An enclosed power supply of 0.9 kg stands in the bottom of a laboratory instrument and must be held clear of the floor, where a leak could gather. The floor is a steel pan 2 mm thick. At each of four points an M4 x 12 screw comes up through the pan into the supply, whose threaded holes are only 5 mm deep. The part sits between the two round that screw, and nothing else stands within 8 mm of the screw's axis. The screws are tightened fully, so it must not creep under them. The instrument is carried by hand and shipped by van. At four to an instrument, 600 are used a year.

The screw fixes the height. Of its 12 mm, 2 mm pass the pan. A 6 mm spacer leaves 4 mm in the thread, one full diameter, with 1 mm spare before the screw touches bottom. At 5 mm it would just touch; at 7 mm only 3 mm would hold.

Plastic would creep and let the screw go slack, so the spacer is aluminium, turned from bar and parted off.

The bore is 4.5 mm, an easy fit on M4. The outside is 10 mm, and its end faces, inside the 0.3 mm chamfers, have about 53 mm². A screw tightened to 2 kN presses them with 38 MPa, well below the alloy's yield. Both ends are alike, so the fitter can drop it in either way up.

The part in build123d (millimetres):

```python
"""Supply spacer. Holds the supply clear of the pan's floor."""

from build123d import *

FLOOR = 20
PAN_T = 2
PAN_IN = FLOOR + PAN_T
SUPPLY_Z = PAN_IN + 6
CLEAR = {3: 3.4, 4: 4.5, 5: 5.5, 6: 6.6}
UP = (0, 0, 1)
RIGHT = (1, 0, 0)
LOW = (Align.CENTER, Align.CENTER, Align.MIN)
CUT = Mode.SUBTRACT


def place(at, z, x=None):
    return Plane(origin=at, z_dir=z, x_dir=x or (UP if z[0] else RIGHT)).location


def rods(spots, way, d, length, mode=Mode.ADD):
    with Locations(*[place(spot, way) for spot in spots]):
        Cylinder(d / 2, length, align=LOW, mode=mode)


def barrel(d, z, mode=Mode.ADD):
    rods([(0, 0, z[0])], UP, d, z[1] - z[0], mode)


d = 10
bore = CLEAR[4]
length = SUPPLY_Z - PAN_IN

with BuildPart() as ring:
    barrel(d, (-length, 0))
    chamfer(ring.edges().filter_by(GeomType.CIRCLE), 0.3)
    barrel(bore, (-length, 0), CUT)

result = ring.part
```
